Hospital staff wipe down this cart every day, and the open spokeless wheel centres would collect dirt. Each of the two large wheels needs a cover that turns with it. Eighty are needed a year.

Datum: the axle, with z = 0 at the middle of the wheel and z outward.

- The wheel's alloy rim has a bore of 194 mm and an end face at z = 25 that reaches out to 208 mm diameter. The rubber tyre starts there.
- The rim's bore is open at least 20 mm deep behind that face.
- The axle screw's head is 24 mm across and ends at z = 27. A hexagon key must reach it without taking the cover off.
- That opening is closed by a bought rubber plug for a 64 mm hole in a 3 mm panel. Its flat head is 72 mm across and 1.5 mm thick.
- The cover carries no wheel load, only knocks from shoes and wiping.

With no wheel load to carry, the cover can be a thin shell of about 3 mm. PA12 is tough enough for knocks, and at 80 a year sintering spares a mould. It is painted afterwards.

The disc is 206 mm across, so it rests on the rim's end face and stops 1 mm short of the tyre. Behind it a ring of 193.6 mm diameter reaches 8 mm into the 194 mm bore. It centres the disc and leaves 0.2 mm all round for adhesive.

The middle has the 64 mm hole and the 3 mm panel that the plug needs. A seat 74 mm across and 1.5 mm deep sinks the plug's head flush, so there is no raised edge to catch a cloth. The face rises 3 mm from rim to seat.

The model, in CadQuery:

```python
"""Wheel disc."""

import cadquery as cq

WHEEL_W = 50
DISC_D = 206
HUB_D = 72
HUB_HOLE = 64

half, rim, seat, hole = WHEEL_W / 2, DISC_D / 2, HUB_D / 2 + 1, HUB_HOLE / 2

result = (
    cq.Workplane("XZ")
    .polyline([
        (hole, half + 5.5),
        (seat, half + 5.5),
        (seat, half + 7),
        (rim, half + 4),
        (rim, half),
        (rim - 6.2, half),
        (rim - 6.2, half - 8),
        (rim - 9, half - 8),
        (rim - 9, half + 1.5),
        (seat + 4, half + 4),
        (seat, half + 2.5),
        (hole, half + 2.5),
    ])
    .close()
    .revolve(360, (0, 0, 0), (0, 1, 0))
    .edges(cq.selectors.RadiusNthSelector(-1))
    .edges(">Z")
    .fillet(2)
)
```
